Fixed jaw, bed and rocker of a tilting vise, in one piece. Datum: the tilt axis along y; x toward the handle, z up.

- Turret: two seats of radius 102, side walls at y = ±49.05, and between the seats a floor at z = -98.5. Clamp toes press down at y = ±42.5 to ±48 on radius 88, 8.9 kN each.
- A 12 mm stop pin at x = 43, tip at z = -66, must stop the tilt at -2 and 92 degrees. Its boss tops out at z = -93.
- Sliding jaw: rides at z = -33 on a way for a channel 70 wide and 12 deep; plates reach under to y = ±28 and, with their screw heads, down to z = -55. Its rear face runs from x = 118 to 194, with a sleeve of 18.5 mm radius behind it, centred at z = -18.
- Jaw plate: 100 × 32 × 11, back at x = -54, centre z = -8, M6 at y = ±31.
- Lead nut: 19.95 mm stem, 18 long, at x = 66.7, M8 × 30 from below; pushed with 7.4 kN toward the handle.

Tilt is read to one degree at y = -49, against a line on the turret 32 degrees from straight down toward the handle. 1,500 a year, in coolant.

The squeeze pulls the bed and bends the fixed jaw, so I choose GJL-300, sand cast with a core and stress-relieved before the ways are cut. The pattern parts on the middle plane, so the rails and the grooves above them draw sideways.

The rails are 10 mm wide and 14 thick, turned to radius 102. The groove above each is milled for the clamp's toe. A hollow 28 mm wide in the belly clears the stop pin, and its end walls meet the pin at -2 and 92 degrees.

The way is 69.92 mm wide, which leaves 0.08 mm of side play, and its lips leave 0.05 mm above the jaw's slide plates. The fixed jaw's root has a 4 mm radius, hidden under the jaw plate, so the flat bed runs right up to the plate's face.

The nut's bore is 20 mm wide and 19 deep, over a 16 mm web for the M8 screw. The bed's end is scooped 6 mm deep to clear the sleeve. Degree ticks are engraved on the near rail.

The part in build123d (millimetres):

```python
"""Body."""

from math import cos, radians, sin, tan
from build123d import *

STOCK = 2.5
DRAFT = 1.2
CAST_R = 4
PLAY = 0.05
WAY_PLAY = 0.08
MOUTH = 0.8  # lead-in of reamed bores, which also clears a turned shoulder's radius
PLATE_TAP = 10.5
TICKS = {10: 7, 5: 5, 1: 3.5}  # length of every 10th, 5th and single degree
TICK_DEPTH = 0.2
INDEX_ANGLE = 32
STOP_X, STOP_D, STOP_L, STOP_Z = 43, 12, 45, 4  # the tilt stop pin stands on the floor of a blind hole
STOP_BOSS_D = 24
STOP_LIP_Z = 35
TILT_H = 115  # tilt axis above the turret's underside
RAIL_R, RAIL_IN_R, BELLY_R, HORN_R = 102, 88, 96, 70
BODY_HALF, RAIL_W, WEB_HALF, LAND_W = 49, 10, 24, 12
TOP_Z, BRIDGE_Z, BED_Z, KEEL_Z, RAIL_END_Z = 6, -2, -33, -71, -74
SEAT_X, HORN_X, KEEL_X, BED_END_X, TAIL_Z = -54, -49, 106, 152, -63
ROOT_R, ROOT_DEPTH = 4, 0.5  # the groove at the fixed jaw's root is one milled radius that ends under the plate
WAY_W, WAY_T, WAY_IN, NECK_X, NECK_Z = 70, 12, 27, -30, -42
HOLLOW_W, CORE_R = 28, 122  # the hollow in the belly
HOLLOW_Z, HOLLOW_X, HOLLOW_R = -47, 20, 72  # its roof is high in the middle, and just clears the stop pin under the fixed jaw
TILT_RANGE = (-2, 92)  # two degrees of overtravel at each end
SCOOP_X, SCOOP_W, SCOOP_DEPTH = 106, 40, 6  # room for the sleeve in the bed's end
TILT_TICKS = range(-6, 104)
JAW_H = 41
PLATE_T = 11
PLATE_H = 32
PLATE_HOLES = 62
GAP, OPENING = 10.5, 76  # the jaws' gap as drawn, and at the stop
FRONT_WALL = 10
NUT_L = 30
NUT_H = 29
STEM_D = 20
STEM_HOLE = 19
STEM_AHEAD = 3  # the stem stands forward of the nut's middle, where the body is deeper
STEM_CLEAR = 9
STEM_COUNTERBORE = 15
STEM_SEAT_Z = -68
LEAN = tan(radians(DRAFT))
BRIDGE_Y = WAY_W / 2 + STOCK
LANDS = [(BRIDGE_Y + 0.5, -100, -70), (WEB_HALF + 0.5, -84, 45)]  # floor, and angles from straight down: over the bridge, then below it
LEDGE_Z = JAW_H - PLATE_H
PLATE_Z = JAW_H - PLATE_H / 2
JAW_X = SEAT_X + 2 * PLATE_T + GAP
NUT_X = JAW_X - GAP + OPENING + FRONT_WALL + (NUT_H + STOCK) * LEAN + NUT_L / 2
STEM_X = NUT_X - STEM_AHEAD
HIGH = (Align.CENTER, Align.CENTER, Align.MAX)


def tick_length(degree):
    return next(length for step, length in TICKS.items() if degree % step == 0)


def around(r, angle):
    """The point r from the tilt axis, angle degrees from straight down toward the handle."""
    return r * sin(radians(angle)), -r * cos(radians(angle))


def in_body(x, z, tilt):
    """Where a point that is fixed to the turret lies in the body at that tilt."""
    c, s = cos(radians(tilt)), sin(radians(tilt))
    return x * c + z * s, z * c - x * s


def outline(*points):
    """A closed outline; a third number rounds that corner."""
    with BuildSketch(mode=Mode.PRIVATE) as sketch:
        with BuildLine():
            Polyline([p[:2] for p in points], close=True)
        make_face()
        for x, y, *radius in points:
            if radius:
                fillet(sketch.vertices().sort_by_distance((x, y))[0], radius[0])
    return sketch.sketch


def tapped(depth, d=6, core=5):
    """A blind thread down from the origin, drilled 2 deeper."""
    with BuildPart(mode=Mode.PRIVATE) as hole:
        Cylinder(d / 2, depth, align=HIGH)
        Cylinder(core / 2, depth + 2, align=HIGH)
    return hole.part


def tick(length, width=2 * TICK_DEPTH, depth=TICK_DEPTH):
    """An engraved vee from the origin along +x, in a face that looks along +z."""
    with BuildPart(mode=Mode.PRIVATE) as vee:
        with BuildSketch(Plane.YZ.offset(-1)):
            Polygon((-width, depth), (0, -depth), (width, depth), align=None)
        extrude(amount=length + 1)
    return vee.part


def body_form():
    """The body as its pattern draws to both sides, before the core takes out the belly; drawn lying on its side."""
    top, bed, end, way = TOP_Z + STOCK, BED_Z + STOCK, BED_END_X + STOCK, BED_Z - WAY_T - STOCK
    with BuildPart() as ledges:  # the bridge over the clamp's groove, and the way
        with BuildSketch(Plane.XY.offset(WEB_HALF)):
            add(outline((-end, BRIDGE_Z), (SEAT_X, BRIDGE_Z), (SEAT_X, NECK_Z), (NECK_X, NECK_Z, 6), (NECK_X + 7, way, 6), (3 * end, way), (3 * end, end), (-end, end)))
        extrude(amount=BRIDGE_Y - WEB_HALF, taper=DRAFT)
    with BuildPart() as recess:
        with BuildSketch(Plane.XY.offset(-BODY_HALF - 2 * STOCK)):
            Circle(RAIL_IN_R - STOCK + 0.3)
            add(outline((0, 0), (0, RAIL_END_Z), (2 * end, RAIL_END_Z), (2 * end, 0)))
            with BuildSketch(mode=Mode.SUBTRACT):
                Circle(HORN_R)
                split(bisect_by=Plane.YZ.offset(HORN_X - 1), keep=Keep.BOTTOM)
        extrude(amount=BODY_HALF + 2 * STOCK - WEB_HALF, taper=DRAFT)
        mirror(about=Plane.XY, mode=Mode.REPLACE)
        add(ledges.part, mode=Mode.SUBTRACT)
        fillet(recess.faces().sort_by(Axis.Z)[0].edges(), 3)
    with BuildPart() as body:
        with BuildSketch():
            Circle(RAIL_R + STOCK + 0.5)
            add(outline((0, 0), (0, KEEL_Z), (KEEL_X, KEEL_Z, 60), (end, TAIL_Z, CAST_R), (end, 0)))
            add(outline((-end, top), (HORN_X + STOCK, top), (HORN_X + STOCK, bed, CAST_R), (2 * end, bed), (2 * end, end), (-end, end)), mode=Mode.SUBTRACT)
        extrude(amount=BODY_HALF + STOCK, taper=DRAFT)
        add(recess.part, mode=Mode.SUBTRACT)
        mirror(about=Plane.XY)
    return body.part.rotate(Axis.X, 90)


def body_core():
    """The relief between the rails, and the hollow whose end walls meet the stop pin."""
    half = BODY_HALF - RAIL_W
    with BuildPart() as core:
        with BuildSketch():
            add(outline((BELLY_R, -half + 1, 5), (RAIL_R, -half), (CORE_R, -half), (CORE_R, half), (RAIL_R, half), (BELLY_R, half - 1, 5)))
        revolve(axis=Axis.Y)
        with BuildSketch(Plane.XZ):
            add(outline((0, KEEL_Z + 1), (BED_END_X, KEEL_Z + 1), (BED_END_X, BED_END_X), (0, BED_END_X)))
        extrude(amount=BODY_HALF, both=True, mode=Mode.SUBTRACT)
        with BuildPart() as hollow:
            with BuildSketch(Plane.XZ):
                tip, lip = STOP_Z + STOP_L - TILT_H, STOP_LIP_Z - TILT_H
                front = [in_body(STOP_X - STOP_D / 2, z, TILT_RANGE[1]) for z in (-RAIL_R, tip + 6)]
                rear = [in_body(STOP_X + STOP_D / 2 + x, z, TILT_RANGE[0]) for x, z in ((0, tip + 6), (0, lip), (STOP_BOSS_D, lip))]
                add(outline(front[0], (*front[1], 6), (*around(HOLLOW_R, -42), 30), (*around(HOLLOW_R, -24), 15), (-HOLLOW_X / 2, HOLLOW_Z, 10), (HOLLOW_X, HOLLOW_Z, 10),
                            (*rear[0], 6), (*rear[1], 2), rear[2], around(CORE_R - 5, 15), around(CORE_R - 5, -30)))
            extrude(amount=HOLLOW_W / 2, both=True)
            fillet([e for e in hollow.edges() if abs(e.center().Y) > 1], 5)
    return core.part


way = (WAY_W - WAY_PLAY) / 2
with BuildPart() as side:  # what is cut from each side
    for floor, start, end in LANDS:  # the rail's inner face is milled true for the clamp's toe
        with BuildPart() as land:
            with BuildSketch(Plane.XZ.offset(floor)):
                SlotArc(Edge.make_circle(RAIL_IN_R - LAND_W / 2, start_angle=270 + start, end_angle=270 + end), LAND_W)
            extrude(amount=BODY_HALF, dir=(0, -1, 0))
            fillet(land.faces().sort_by(Axis.Y)[-1].edges(), 3)
    with BuildSketch(Plane.XY.offset(BED_Z - WAY_T - 2 * STOCK)):  # the way's edge
        with Locations((HORN_X + 1, -way)):
            RectangleRounded(2 * BED_END_X, 20, 8, align=(Align.MIN, Align.MAX))
    extrude(amount=2 * WAY_T)
    with Locations((NECK_X, -WAY_IN, BED_Z - WAY_T + PLAY)):  # and its underside
        Box(2 * BED_END_X, WAY_T, WAY_T / 2, align=(Align.MIN, Align.MAX, Align.MAX))
with BuildPart() as body:
    add(body_form())
    add(body_core(), mode=Mode.SUBTRACT)
    with BuildSketch(Plane.XZ):  # rails, top, plate seat, bed and end
        Circle(RAIL_R)
        add(outline((0, 0), (0, RAIL_END_Z + 2), (BED_END_X, RAIL_END_Z + 2), (BED_END_X, 0)))
        add(outline((-RAIL_R, TOP_Z), (SEAT_X, TOP_Z), (SEAT_X, BED_Z + LEDGE_Z), (HORN_X + ROOT_R, BED_Z + LEDGE_Z), (HORN_X + ROOT_R, BED_Z),
                    (BED_END_X, BED_Z), (BED_END_X, RAIL_R), (-RAIL_R, RAIL_R)), mode=Mode.SUBTRACT)
        with Locations((HORN_X + ROOT_R, BED_Z - ROOT_DEPTH + JAW_H / 2)):
            SlotOverall(JAW_H, 2 * ROOT_R, rotation=90, mode=Mode.SUBTRACT)
    extrude(amount=BODY_HALF, both=True, mode=Mode.INTERSECT)
    add([side.part, mirror(side.part, Plane.XZ, mode=Mode.PRIVATE)], mode=Mode.SUBTRACT)
    with BuildSketch(Plane.XY.offset(BED_Z)):
        with Locations((SCOOP_X, 0)):
            RectangleRounded(BED_END_X, SCOOP_W, 10, align=(Align.MIN, Align.CENTER))
    extrude(amount=-SCOOP_DEPTH, mode=Mode.SUBTRACT)
    with Locations((STEM_X, 0, BED_Z)):
        CounterSinkHole(STEM_D / 2, STEM_D / 2 + MOUTH, STEM_HOLE, counter_sink_angle=90)
        Hole(STEM_CLEAR / 2)
    with Locations((STEM_X, 0, STEM_SEAT_Z)):
        Cylinder(STEM_COUNTERBORE / 2, NUT_H, align=HIGH, mode=Mode.SUBTRACT)
    with Locations(Plane.YZ.offset(SEAT_X)):
        with Locations((-PLATE_HOLES / 2, BED_Z + PLATE_Z), (PLATE_HOLES / 2, BED_Z + PLATE_Z)):
            add(tapped(PLATE_TAP), mode=Mode.SUBTRACT)
    scale_face = Plane((0, -BODY_HALF, -RAIL_R), x_dir=(0, 0, 1), z_dir=(0, -1, 0)).location
    add([Rot(Y=a - INDEX_ANGLE) * scale_face * tick(tick_length(a)) for a in TILT_TICKS], mode=Mode.SUBTRACT)

result = body.part
```
